When a robot arm overruns its vertical axis, a steel block is driven along a curved pocket. The part wanted here brakes the block. One sits on each side of it.

- The pocket is an arc of 64 mm mean radius, 14 mm wide and 15 mm deep. Its end corners have 5.5 mm radius.
- From the block's end face to the pocket's end is 43° of arc. The end face is radial, 12 mm wide over its 1 mm rounded edges, and 25 mm high.
- Above the pocket the same 14 mm of width stays free. A steel dog passes 25.5 mm above the pocket's floor, but never over the part that is being squeezed; there 34 mm of height are free.
- One part must take 90 J while the block moves no more than 20 mm, with no more than 14 kN.
- It must stay in place and return to its length.
- Indoors, 5 to 40 °C, some grease.
- Two per arm, 3,000 a year.

Ninety joules in a space this small call for a stiff elastomer: cast urethane sheet of 60 Shore D. The shape is flat, so it is cut from 25 mm sheet and no mould is needed. At 25 mm it matches the block's face and stays 0.5 mm under the dog.

Block and pocket end are 43° apart, which is 48 mm along the middle. The pad fills 40 mm of that, and a steel backing piece the last 8 mm. The pad is only 11 mm wide in a 14 mm pocket. Urethane hardly changes volume: squeezed by 13 mm, its section grows from 275 to about 410 mm², so it fills the width and rises to about 29 mm, under the 34 mm that are free there. To let it bulge, it is glued at one end only, to the block. Glued to the backing piece as well, the pad behind the moving block would be stretched by the same 13 mm, nearly a third of its length; at some 15 MPa it would pull with 4 kN and tear the glue. The far end is square, to lie flat on the backing piece.

The backing piece is needed because the pocket's end is only 15 mm high: without it the top 10 mm of the pad has nothing behind it and would be driven out over the edge. I ask the pocket's designer for one at each end, of steel, 8 mm thick along the middle, 12 mm wide like the block and 25 mm high, its front radial and its back rounded to fit the pocket's 5.5 mm corners, glued in. The pad pushes on it over the piece's 25 mm of height, so at about 12.5 mm. That is below the pocket's 15 mm edge, so the piece is not tipped over it as long as the edge holds. But the push bears on the top 5 mm of the pocket's end only: 13 kN on 5 × 12 mm is some 220 MPa. Cast aluminium yields at about that, so the pocket's designer must check the edge before the piece is made.

For a pad 48 mm long and backed over its full height I estimate 15 mm of travel at 12 kN, and about 100 J. At 40 mm the pad gives 12.5 mm at 12 kN and takes 100 × 40/48 = 83 J; the last 7 J cost about 0.6 mm more, so 90 J need some 13 mm and 13 kN. A drop test has to confirm it.

CAD program (FreeCAD, mm):

```python
"""Stop pad. It is narrower than its pocket, to bulge, and is glued to the block only."""

import math
import FreeCAD as App
import Part
from FreeCAD import Vector


def polar(r, angle, x=0, y=0):
    return Vector(x + r * math.cos(math.radians(angle)), y + r * math.sin(math.radians(angle)), 0)


STOP_R = 64
STOP_W = 12
STOP_BLOCK_SPAN, STOP_POCKET_SPAN, STOP_PAD_H = 24, 110, 25
STOP_BACKING_T = 8  # the steel backing piece at each end of the pocket, along the middle of the track


def stop_arc(width, start, end):
    """A stretch of the pocket's curved track, from start to end in degrees from X."""
    middle = (start + end) / 2
    r_in, r_out = STOP_R - width / 2, STOP_R + width / 2
    return Part.Face(Part.Wire([
        Part.Arc(polar(r_out, start), polar(r_out, middle), polar(r_out, end)).toShape(),
        Part.LineSegment(polar(r_out, end), polar(r_in, end)).toShape(),
        Part.Arc(polar(r_in, end), polar(r_in, middle), polar(r_in, start)).toShape(),
        Part.LineSegment(polar(r_in, start), polar(r_out, start)).toShape(),
    ]))


pad = stop_arc(
    STOP_W - 1,
    STOP_BLOCK_SPAN / 2,
    STOP_POCKET_SPAN / 2 - math.degrees(STOP_BACKING_T / STOP_R),
).extrude(Vector(0, 0, STOP_PAD_H))

result = pad
Part.show(result)
```
